A robot joint's reducer has to drive the next link through a piece that can be released from outside; 2,400 a year. Heights count from the reducer's output face, which has a Ø85 rim. Its twelve M4 threads lie on Ø77, at 15° and every 30°, and begin 13 mm below the face. The next link has a ring with a Ø90 bore whose inner shoulder, reaching in to Ø83, lies at 14 mm. Twelve M5 set screws with 90° cone points stand in that ring at 5 mm height, at 0° and every 30°, and must draw the ring home. A 28 × 38 × 7 seal runs on the motor shaft against the reducer's grease. A cable tube with a Ø20.04 stub 10 mm long and a Ø22 shoulder is pressed in from below. The joint twists with 157 N m and tilts with 160.

Twelve hard cones bear on this piece, so it is turned from 7075-T6 rather than a softer alloy.

A 2 mm skirt centres it over the reducer's rim, and its Ø89.97 outside is the spigot for the next link. The cone seats lie at 4.7 mm, 0.3 mm below the screws, so tightening wedges the flange against the ring's shoulder.

The axial M4 × 30 screws stand between the seats, 15° away, because in line with them only 1.25 mm of metal would be left between the two. Their heads are sunk 5 mm, which keeps them 1 mm clear of the ring's shoulder and gives 8 mm of thread. At full torque each takes 157 / 0.0385 / 12 = 340 N sideways.

In the middle, a Ø38 pocket 7 mm deep holds the seal. Beyond it, a hub 3 mm taller than the flange gives the cable tube its 10 mm of press length.

The part in CadQuery (millimetres):

```python
"""Large output flange. z runs along the joint's axis toward the next link; the reducer's output face lies at z = 62."""

from math import dist
import cadquery as cq

FIT = 0.015  # off the radius of a pilot or spigot
EDGE = 0.3  # broken edge
LEAD = 0.5  # lead-in
BOLTS = 12  # screws in a joint's circles
CLEARANCE = {2.5: 2.9, 3: 3.4, 4: 4.5, 5: 5.5, 6: 6.6, 10: 11}
COUNTERBORE = {2.5: 5, 3: 6, 4: 7.5, 5: 9.5, 6: 11}


class LARGE:
    """Base, shoulder and elbow joints."""

    # shell and cap
    mouth = 64
    band = 6
    # ring and output flange
    spigot_r, shoulder = 45, 76
    bolt = 4
    output_seat = 71
    # strain wave hat unit, size 25
    spline_r, output_bolt_r = 42.5, 38.5
    spline_top = 62
    # motor 76 x 26 on its shaft
    outer_seal = (19, 7)  # outer radius, width
    tube_end_r, tube_seat = 10, 10


CONE_SEAT = 5.4
DRAW = 0.3  # the seats lie so far behind the screws: each cone runs in until it bears, and wedges the spigot onto its shoulder


def chamfered(corners):
    """Points of an outline whose corners are (r, z) or (r, z, chamfer)."""
    points = []
    for before, here, after in zip(corners[-1:] + corners, corners, corners[1:] + corners[:1]):
        for other in (before, after) if len(here) == 3 else ():
            share = here[2] / dist(here[:2], other[:2])
            points.append(tuple(here[k] + (other[k] - here[k]) * share for k in (0, 1)))
        if len(here) == 2:
            points.append(here)
    return points


def radial_z(s):
    """Where the ring's radial screws lie along z. They are tightened crosswise in three rounds, to 2.2 N m."""
    return s.mouth + s.band / 2


def cone_seats(s):
    """Where a ring's radial screws bear in a spigot."""
    d, depth = 2, 3
    sink = (CONE_SEAT - d) / 2  # countersunk at 90 degrees
    seat = (
        cq.Workplane("XZ")
        .polyline([(-depth, 0), (-depth, d / 2), (-sink, d / 2), (0, CONE_SEAT / 2), (0, 0)])
        .close()
        .revolve(360, (0, 0), (1, 0))
        .val()
    )
    return (
        cq.Workplane("XY", origin=(0, 0, radial_z(s) - DRAW))
        .polarArray(s.spigot_r, 0, 360, BOLTS)
        .eachpoint(lambda at: seat.moved(at), useLocalCoordinates=True)
    )


def tube_mouth(s):
    """The end of the output flange's hub, into which the cable tube is pressed."""
    return s.spline_top + s.outer_seal[1] + s.tube_seat


def output_flange_section(s):
    skirt, rim_r, floor, hub_r = s.spline_top - 2, s.spigot_r - FIT, s.spline_top + s.outer_seal[1], s.tube_end_r + 5
    return [(s.spline_r + FIT, skirt, EDGE), (rim_r, skirt, EDGE), (rim_r, s.shoulder, LEAD), (hub_r, s.shoulder), (hub_r, tube_mouth(s), EDGE),
            (s.tube_end_r, tube_mouth(s), EDGE), (s.tube_end_r, floor, 0.2), (s.outer_seal[0], floor), (s.outer_seal[0], s.spline_top, LEAD), (s.spline_r + FIT, s.spline_top)]


s = LARGE
corners = output_flange_section(s)

piece = cq.Workplane("XZ").polyline(chamfered(corners)).close().revolve(360, (0, 0), (0, 1))

# output screws
piece = (
    piece.copyWorkplane(cq.Workplane("XY", origin=(0, 0, s.shoulder)))
    .polarArray(s.output_bolt_r, 180 / BOLTS, 360, BOLTS)
    .cboreHole(CLEARANCE[s.bolt], COUNTERBORE[s.bolt], s.shoulder - s.output_seat)
)

# radial screws
result = piece.cut(cone_seats(s))
```
